A robot's aiming head stands on a column in the middle of a thin deck. This part, hidden under the deck, passes the column's load into the hull's side walls.

- Deck: 2 mm aluminium sheet; its underside is the datum.
- Side walls: 2 mm aluminium, inner faces 296 mm apart, running down from the deck.
- Column foot above the deck: four M8 threads on a 100 mm square, bolted from below, and a 30 mm cable way in the middle.
- Load: 15 kg of head at 3 g, acting 367 mm above the deck, gives 162 N m in any direction.
- Cables cross underneath, so stay within 70 mm of the datum.
- 30 a year; the finished cover is painted as one.

The load is a tipping moment in the middle of a 296 mm span, so depth matters more than thickness. I fold 3 mm 5052 into a channel 160 mm wide and 55 mm deep, open downward. It lies flat under the deck, and its ends are welded to both side walls; 5052 suits both folding and welding.

Tipping sideways, each half of the beam carries at most 81 N m. Through the 30 mm cable hole the section modulus is about 4,900 mm³, so the stress is about 17 MPa. Tipping fore and aft, one flange is pushed down and the other pulled up with about 1 kN, which bends half the section to about 31 MPa.

The 160 mm width leaves room for washers and a hex key on the four M8 bolts, in 9 mm holes. The open underside lets the fitter reach them. At 55 mm the flanges stay clear of the cables below.

CAD program (CadQuery, mm):

```python
"""Deck plate."""

import cadquery as cq

CLEAR = {3: 3.4, 4: 4.5, 5: 5.5, 6: 6.6, 8: 9.0}
SHEET = 2
COVER_W = 300
DECK_BEAM_L, DECK_BEAM_H, DECK_PLATE_T = 160, 55, 3  # a channel across the cover carries the column
FOOT_PITCH = 100
CABLE_HOLE = 30


def make_deck_plate():
    length = COVER_W - 2 * SHEET
    bottom = cq.Workplane("XY", origin=(0, 0, -DECK_BEAM_H))
    inside = (
        bottom.box(length, DECK_BEAM_L - 2 * DECK_PLATE_T, DECK_BEAM_H - DECK_PLATE_T, centered=(True, True, False))
        .edges("|X and >Z")
        .fillet(DECK_PLATE_T)
    )
    return (
        bottom.box(length, DECK_BEAM_L, DECK_BEAM_H, centered=(True, True, False))
        .edges("|X and >Z")
        .fillet(2 * DECK_PLATE_T)
        .cut(inside)
        .faces(">Z")
        .workplane(origin=(0, 0, 0))
        .rect(FOOT_PITCH, FOOT_PITCH, forConstruction=True)
        .vertices()
        .hole(CLEAR[8])
        .faces(">Z")
        .workplane(origin=(0, 0, 0))
        .hole(CABLE_HOLE)
    )


result = make_deck_plate()
```
